- Purpose: a base for a drone's autopilot, so that its gyros don't feel the rotors.
- Autopilot: 44 x 70 x 16 mm, 75 g, stuck on centrally with its long side fore and aft.
- Stands on four gel mounts at the corners of a rectangle 64 mm wide and 62 mm long. Each is 9 mm in diameter, 10 mm high, 0.6 N/mm stiff, with an M3 thread in its top. Screw heads are 5.7 mm across.
- Shaking: 92 Hz in hover. The sprung unit should ring below a third of that.
- Free length: 41 mm ahead of the centre and 47 mm behind it.
- Landing shock 3.5 g; -10 to 45 °C.
- Yearly need: 80.

A plain stiff plate is enough. I laser-cut it from 2 mm phenolic laminate, which is flat, insulating and stiff at that thickness, and doesn't swell with damp as wood does.

The size comes from the mounts. At 76 x 74 mm the plate reaches 6 mm past each hole centre, so a 9 mm mount is covered with 1.5 mm to spare. The R6 corners run concentric with the holes. Ahead of the plate 4 mm stays free for movement. The 3.4 mm holes pass M3 screws, whose heads clear the autopilot's sides by 7 mm.

Plate, autopilot and screws weigh about 94 g. On 4 x 0.6 = 2.4 N/mm they ring at √(2,400 / 0.094) / 2π = 25 Hz, below the limit of 31 Hz. At 3.5 g the mounts give 1.3 mm, well within their height.

The part in CadQuery (millimetres):

```python
"""Autopilot tray."""

import cadquery as cq

CLEAR = {2: 2.4, 2.2: 2.5, 2.5: 2.9, 2.9: 3.3, 3: 3.4, 4: 4.5, 5: 5.5}
PILOT_TRAY = (76, 74, 2)
PILOT_HOLES = (64, 62)

result = (
    cq.Workplane("XY")
    .box(*PILOT_TRAY, centered=(True, True, False))
    .edges("|Z")
    .fillet(6)
    .faces(">Z")
    .workplane(origin=(0, 0, PILOT_TRAY[2]))
    .rarray(*PILOT_HOLES, 2, 2)
    .hole(CLEAR[3])
)
```
